The upper end of a fuse tube needs a metal head that conducts 100 A, latches the tube and gives a hook stick its grip. The tube is 32 mm thick and ends in a spigot, 28 mm across and 34 mm long, with a 13 mm bore; its shoulder and axis are the datums. A fuse link with a 19 mm button is dropped in from the far end and clamped there by a cap with an M22 × 1.5 thread. Two sprung jaws grip a 12 mm round that lies parallel to the tube, 54 mm below its axis; they begin 30 mm beyond the shoulder. To release, a spring draws the tube back by 16 mm, with up to 350 N at the start and about 64 N as the round leaves the jaws. Hooks need a hole of at least 20 mm, on the side away from the jaws, and may pull with an estimated 250 N when contacts are neglected. Outdoor duty, 2,000 a year.

Socket, thread, latch knob and pull ring lie on four sides, and current runs through most of them. Investment-cast brass gives that shape in one conducting piece; the thread, bore and link seat are then machined.

The socket is 28.2 mm wide, which leaves 0.1 mm of adhesive round the spigot, and an M4 set screw backs the bond. The end face gives the link's button a seat 3 mm wide round the 13 mm bore.

The knob is 16 mm long and ends 41 mm beyond the shoulder, so it sits 11 mm deep in the jaws, less a 1.5 mm rounding. The 16 mm draw frees it with 5 mm to spare.

A blade 6 mm thick carries the knob. At its narrowest it has 6 × 10.7 = 64 mm², or 1.6 A/mm². If the knob sticks, the release pull bends its root with up to 350 × 36 / (6 × 14.3² / 6) = 62 N/mm².

The ring has a 28 mm hole, easy to find from below with a long stick. The hook's pull bends its crown with about 0.32 × 250 × 17 / 28 = 49 N/mm².

The model, in CadQuery:

```python
"""Ferrule. Along x from its mouth. With stock: the raw casting."""

import cadquery as cq

AXIS_Z = 42
BORE = 13
SPIGOT_D = 28
GLUE = 0.1
FERRULE_X = 560
FERRULE_L = 40
FERRULE_D = 36
SOCKET_L = 34
THREAD_D = 22
THREAD_L = 21
SHOULDER_L, RELIEF_W, RELIEF_D = 2, 3, 19.6
RING_D, RING_BORE, BLADE_T, SET_X, SET_ANGLE = 40, 28, 6, 11, 35
KNOB_X, KNOB_L, KNOB_D, KNOB_Z = 593, 16, 12, -12


def outline(*corners):
    """Polygon of corners (x, y) or (x, y, radius)."""
    shape = cq.Sketch().polygon([c[:2] for c in corners + corners[:1]])
    for x, y, radius in (c for c in corners if len(c) == 3):
        shape = shape.reset().vertices(cq.selectors.NearestToPointSelector((x, y, 0))).fillet(radius)
    return shape.reset()


stock = 0

knob = (KNOB_X - FERRULE_X, KNOB_Z - AXIS_Z)
r, neck, shoulder, end = FERRULE_D / 2, THREAD_D / 2, FERRULE_L + SHOULDER_L, FERRULE_L + THREAD_L
turned = [(end, neck - 1), (end - 1, neck), (shoulder + RELIEF_W, neck), (shoulder + RELIEF_W, RELIEF_D / 2), (shoulder, RELIEF_D / 2)]
cast = [(end + stock, neck + stock), (shoulder + stock, neck + stock)]

grip = (
    cq.Workplane("YZ", origin=(knob[0] - KNOB_L / 2, 0, knob[1]))
    .circle(KNOB_D / 2)
    .extrude(KNOB_L)
    .edges("%CIRCLE")
    .fillet(1.5)
)

side = cq.Workplane("XZ", origin=(0, BLADE_T / 2, 0))
blade = (
    side.polyline([(knob[0] - 5, knob[1]), (knob[0] + 5, knob[1]), (FERRULE_L - 1, -12), (FERRULE_L - 16, -12)])
    .close()
    .extrude(BLADE_T)
)
lug = side.moveTo(4.5, 0.5 - r).circle(4.2).extrude(BLADE_T)
# pull ring for the hook stick
ring = (
    side.moveTo(FERRULE_L / 2, r + RING_BORE / 2 + 1)
    .circle(RING_D / 2)
    .circle(RING_BORE / 2)
    .extrude(BLADE_T)
    .edges("%CIRCLE")
    .fillet(2)
)

profile = outline((0, 0), (end + stock, 0), *(cast if stock else turned), (shoulder + stock, neck + 2), (FERRULE_L, neck + 2, 0.6),
                  (FERRULE_L, r, 3), (5, r, 0.6), (4.5, r + 2, 1.5), (0, r + 2, 1.5))
ferrule = (
    cq.Workplane("XY")
    .placeSketch(profile)
    .revolve(360, (0, 0, 0), (1, 0, 0))
    .union(grip.union(blade))
    .union(lug)
    .union(ring)
    .cut(cq.Workplane("YZ").circle(SPIGOT_D / 2 + GLUE).extrude(SOCKET_L))
)
if not stock:
    ferrule = ferrule.cut(cq.Workplane("YZ").circle(BORE / 2).extrude(end))
    set_screw = (  # M4
        cq.Workplane("XY", origin=(SET_X, 0, SPIGOT_D / 2))
        .circle(2)
        .extrude(5, both=True)
        .rotate((0, 0, 0), (1, 0, 0), SET_ANGLE)
    )
    ferrule = ferrule.cut(set_screw)

result = ferrule
```
